Inside a mower's 3 mm side wall, a lift crank swings through 51 degrees on this part. The wall has a 12.3 mm hole for an M12 bolt at the pivot. Measured inward from the wall's face, the crank plate lies between 17.5 and 27 mm. Its plastic bush has a 20 mm bore and a 30 mm flange, 1.5 mm thick, on the wall side. The crank must be free to shift 1.5 mm either way, since the welded frames vary in width. A stalled push rod loads the pivot with up to 1,900 N across its axis. Conditions are wet and dusty. Annual quantity: 2,400.

The load acts 22 mm from a thin wall, so the part needs a broad foot and a strong clamp. It is a stepped sleeve on the M12 bolt, turned from C45.

The foot is 35 mm across and 14.5 mm long, which ends it 1.5 mm short of the bush flange. The tipping moment is 1,900 × 22 = 42 N m. Over the foot's 17.5 mm radius that asks 2.4 kN of the bolt, which can give about 40.

The journal is 19.94 mm in diameter and 14 mm long, so it ends 1.5 mm beyond the crank. A large washer under the nut then clamps the post and leaves the crank free. At 40 kN the journal's ring section carries about 205 MPa. That is too near yield for mild steel, hence C45. Zinc plating keeps rust from the bush.

The part in FreeCAD (millimetres):

```python
"""Pivot post."""

import FreeCAD as App
import Part
from FreeCAD import Vector

GA11 = 3.04
PLATE_10 = 9.53
BUSH_BORE = 12.2
HALF = 525
INNER = HALF - GA11
PIVOT_BUSH = (20, 23, 30, 1.5)
PIN_BUSH = (12, 14, 20, 1)
DECK_HALF, DECK_FLOAT, CRANK_FLOAT = 508, 2.5, 1.5  # the floats, to each side, take up the weldments' errors in width
CRANK_OUT = DECK_HALF - DECK_FLOAT - PIN_BUSH[3]
POST_BASE, POST_JOURNAL = INNER - CRANK_OUT - PIVOT_BUSH[3] - CRANK_FLOAT, PLATE_10 + PIVOT_BUSH[3] + 2 * CRANK_FLOAT


def make_pivot_post():
    r, end = PIVOT_BUSH[0] / 2 - 0.03, POST_BASE + POST_JOURNAL
    points = [(BUSH_BORE / 2, 0), (17.5, 0), (17.5, POST_BASE), (r, POST_BASE), (r, end - 0.6), (r - 0.6, end), (BUSH_BORE / 2, end)]
    profile = Part.makePolygon([Vector(x, 0, z) for x, z in points + points[:1]])
    return Part.Face(profile).revolve(Vector(0, 0, 0), Vector(0, 0, 1), 360)


result = make_pivot_post()
Part.show(result)
```
